Hot oil mist must stay inside the rocker box of a small engine, under a cover that comes off for valve adjustment. The box's rim is flat; measured on it from the cylinder's axis, its opening is 54 x 79 mm, centred on (0, 33.5), and its outside with the bolt bosses lies within 82 x 94 mm, centred on (0, 30.5). M6 bolts with 12.6 mm flanges enter at (±34, −9) and (±34, 70). A rubber gasket on the rim is 1 mm thick when squeezed. The rockers rise 7 mm above the rim as they move, within 19 mm each side of the centre line. A push-in breather valve needs a 10 mm hole at (−8, 22). The yearly number is 50,000.

A shallow drawn lid suits this job and volume: DC01 sheet, 1 mm thick, blanked, drawn, trimmed, pierced and zinc plated.

The flange is 82 x 94 mm and covers the whole rim. The dome is 49 x 74 mm at its foot, smaller than the opening. Its 2.5 mm root radius therefore ends inside the opening, and the gasket sees only flat metal. The bolt flanges also land on the flat.

The dome stands 16 mm above the flange. Its inside is 17 mm above the rim, which leaves 10 mm over the moving rockers. Walls slope 4° and the top edge has a 4 mm radius, so that the sheet draws easily. The four 6.6 mm bolt holes and the breather's hole are pierced after drawing, so they stay round and in place.

The part in FreeCAD (millimetres):

```python
"""Rocker cover."""

from math import radians, tan

import FreeCAD as App
import Part
from FreeCAD import Vector

SHEET = 1
LID_BOLTS = [(-34, -9), (34, -9), (-34, 70), (34, 70)]
LID_DEPTH = 16
BREATHER = (-8, 22)
DRAFT = 4


def outline(d, z):
    """The dome's plan at height z, moved inwards by d."""
    x, y = 49 / 2 - 12, 74 / 2 - 12
    centres = [(x, y), (-x, y), (-x, -y), (x, -y)]
    arcs = [
        Part.makeCircle(12 - d, Vector(cx, 33.5 + cy, z), Vector(0, 0, 1), 90 * i, 90 * (i + 1))
        for i, (cx, cy) in enumerate(centres)
    ]
    edges = []
    for arc, following in zip(arcs, arcs[1:] + arcs[:1]):
        edges += [arc, Part.makeLine(arc.Vertexes[-1].Point, following.Vertexes[0].Point)]
    return Part.Wire(edges)


def lid_form(t):
    """The solid under the drawn lid's outer face (t = 0) or its inner face (t = the sheet). The flange's top is at z = 0.

    The dome stands inside the head's rim, so that the flat flange covers all of it."""
    foot = t * tan(radians(45 - DRAFT / 2))
    top = foot + LID_DEPTH * tan(radians(DRAFT))
    dome = Part.makeLoft([outline(foot, -t), outline(top, LID_DEPTH - t)], True, True)
    form = Part.makeBox(900, 900, 20 - t, Vector(-450, -450, -20)).fuse(dome)

    top_edges = [e for e in form.Edges if e.CenterOfMass.z > LID_DEPTH - t - 0.01]
    form = form.makeFillet(4 - t, top_edges)

    foot_edges = []
    for e in form.Edges:
        c = e.CenterOfMass
        if abs(c.x) < 30 and -10 < c.y < 75 and abs(c.z + t) < 0.01:
            foot_edges.append(e)
    return form.makeFillet(2.5 + t, foot_edges)


rim = Part.makeBox(82, 94, 200, Vector(-82 / 2, 30.5 - 94 / 2, -50))
rim = rim.makeFillet(7, [e for e in rim.Edges if e.BoundBox.ZLength > 100])

# The sheet between the form's two faces, trimmed to the rim
cover = lid_form(0).cut(lid_form(SHEET)).common(rim)

bolt_holes = [Part.makeCylinder(6.6 / 2, 110, Vector(x, y, -10)) for x, y in LID_BOLTS]
breather_hole = Part.makeCylinder(10 / 2, 110, Vector(*BREATHER, -10))

result = cover.cut(bolt_holes + [breather_hole])
Part.show(result)
```
